This is the lower of two plates that form a hexacopter's centre frame. From its centre, x is right, seen from the front, and y rearward, in mm.

Six arms, at 30° and every 60° on, rest on saddles at radii 78 and 118, threaded M3 at 13.5 either side of the arm's axis. More M3 points: standoffs (±71, ±105), (±146, -22), (±146, 52); leg brackets (±97, ±21), (±125, ±21); canopy rails (±35, ±131); circuit board (±37, ±21.5); cord grips (±16, 62), (-56, -27), (-56, 5). The battery and charge leads rise from the grips to the circuit board within 16 mm of the centre. A 24 x 15 grommet sits at (-62, -121) and an 8 mm switch bush at (97, 97).

Speed controllers lie between the arms at radius 100; their plugs, at radius 53 to 63, are reached from below. The canopy is 317 x 283 inside, its corner faces 154 from centre, with ledges in to y = ±138.5.

Each rotor lifts 26 N at radius 340; a leg pushes up to 250 N in a hard landing. Outdoor use, 20 a year.

A rotor's 26 N, 222 mm outside the outer saddle, loads the inner one with 26 x 222/40 = 144 N. The plate shares this with the one above, and I choose 2 mm of 6061-T6. It is flat, so it is laser cut and then anodised for outdoor use.

The outline is 310 x 276 mm with 80 mm corner cuts. It leaves 3.5 mm to the canopy's walls and 0.5 mm at the ledges. All 52 M3 points get 3.4 mm holes; the switch gets 8.4 mm.

A 48 mm hole in the middle lets the leads up to the circuit board. The rest is taking metal out where nothing is bolted. A 22 x 34 mm window lies under each arm between its saddles, and a five-sided one in each corner. Slots of 38 x 10 mm air four of the speed controllers. Five 24 mm holes at radius 62 let a finger reach the plugs; at the sixth, a cord grip takes the place, and that plug is reached only from above, through a 60 x 32 mm window in the upper plate. This misses the brief. The charge leads' grip must move to radius 66 under the arm at 210°, square to it, with its holes at (-49.2, -46.9) and (-65.2, -19.1). A sixth 24 mm hole then fits at (-62, 0), with over 5 mm of metal between it and the grip's nearer hole.

The part in CadQuery (millimetres):

```python
"""Lower plate."""

import math
import cadquery as cq

M3_CLEAR = 3.4
BIG_BOLTS = 27
ARM_Z = 388
ARM_ANGLES = [-90 - 60 * i for i in range(6)]  # rotor 1 faces front; odd rotors turn clockwise
CLAMP_H = 15  # half the height of a motor mount and of a root clamp
ROOT_RADII = (78, 118)
PLATE_T, PLATE_X, PLATE_Y, PLATE_DIAGONAL = 2, 155, 138, 213
DECK_Z = ARM_Z - CLAMP_H
BELLY_Z = DECK_Z - PLATE_T
POSTS = [(sx * 71, sy * 105) for sx in (1, -1) for sy in (-1, 1)]
HOLDER_X, HOLDER_STUDS = 146, (-22, 52)
STANDOFFS = POSTS + [(s * HOLDER_X, y) for s in (1, -1) for y in HOLDER_STUDS]
BUNDLE_AT, BUNDLE_HOLE = (-62, -121), (24, 15)
SWITCH_AT, SWITCH_BUSH = (97, 97), 8
CORNER_WINDOW = [(128, 36), (139, 36), (139, 62), (113, 88), (104, 79)]
RAIL_SCREW = (35, 131)
PDB_HOLES = [(sx * 37, sy * 21.5) for sx in (1, -1) for sy in (1, -1)]
PDB_CHARGE = [(-8, -11), (8, -11)]
GRIP_BOLTS = 32
GRIPS = [cq.Location((0, 62, 0)), cq.Location((-56, PDB_CHARGE[0][1], 0), (0, 0, 90))]  # battery leads, charge leads
PALLET_H = 37
CAP_D = 24
SKID_X = 268
SKID_Z = PALLET_H + CAP_D / 2
LEG_ANGLE = 26
LEG_TAN = math.tan(math.radians(LEG_ANGLE))
HIP_X = SKID_X - (BELLY_Z - SKID_Z) * LEG_TAN  # the leg's axis at the plate
HIP_FLANGE_BOLTS = 28
HIP_FLANGE_Y = 21


def octagon(half_x, half_y, diagonal, radius):
    return (
        cq.Workplane("XY")
        .box(2 * half_x, 2 * half_y, PLATE_T, centered=(True, True, False))
        .edges("|Z").chamfer(half_x + half_y - diagonal)
        .edges("|Z").fillet(radius)
    )


def polar(radius, angle, side=0):
    c, s = math.cos(math.radians(angle)), math.sin(math.radians(angle))
    return (radius * c - side * s, radius * s + side * c)


ROOT_BOLTS = [polar(r, a, s * BIG_BOLTS / 2) for a in ARM_ANGLES for r in ROOT_RADII for s in (-1, 1)]
GRIP_HOLES = [(grip * cq.Location((s * GRIP_BOLTS / 2, 0, 0))).toTuple()[0][:2] for grip in GRIPS for s in (-1, 1)]
FLANGE_BOLTS = [(sx * (HIP_X + k * HIP_FLANGE_BOLTS / 2), sy * HIP_FLANGE_Y) for sx in (1, -1) for k in (-1, 1) for sy in (-1, 1)]
RAIL_SCREWS = [(sx * RAIL_SCREW[0], sy * RAIL_SCREW[1]) for sy in (-1, 1) for sx in (-1, 1)]


def centre_plate():
    """What the two plates share: outline, standoff holes, cable way, corner windows."""
    windows = (
        cq.Workplane("XY")
        .polyline(CORNER_WINDOW).close()
        .extrude(PLATE_T)
        .edges("|Z").fillet(3)
        .mirror("XZ", union=True)
        .mirror("YZ", union=True)
    )
    return (
        octagon(PLATE_X, PLATE_Y, PLATE_DIAGONAL, 10)
        .faces(">Z").workplane(origin=(0, 0, 0))
        .pushPoints(STANDOFFS).hole(M3_CLEAR)
        .pushPoints([BUNDLE_AT]).slot2D(*BUNDLE_HOLE).cutThruAll()
        .cut(windows)
    )


root_windows = (
    cq.Workplane("XY")
    .polarArray(sum(ROOT_RADII) / 2, 30, 360, 6)
    .rect(22, 34)
    .extrude(PLATE_T)
    .edges("|Z").fillet(6)
)

plate = (
    centre_plate()
    .cut(root_windows)
    .faces(">Z").workplane(origin=(0, 0, 0))
    .pushPoints(ROOT_BOLTS + FLANGE_BOLTS + RAIL_SCREWS + PDB_HOLES + GRIP_HOLES).hole(M3_CLEAR)
    .pushPoints([SWITCH_AT]).hole(SWITCH_BUSH + 0.4)
    .pushPoints([(0, 0)]).hole(48)
    .pushPoints([polar(62, -120 + 60 * i) for i in range(5)]).hole(24)  # a finger reaches the plugs
)
for angle in [a + s * 12 for a in (60, 120, 240, 300) for s in (-1, 1)]:
    plate = plate.pushPoints([polar(104, angle)]).slot2D(38, 10, angle).cutThruAll()

result = plate
```
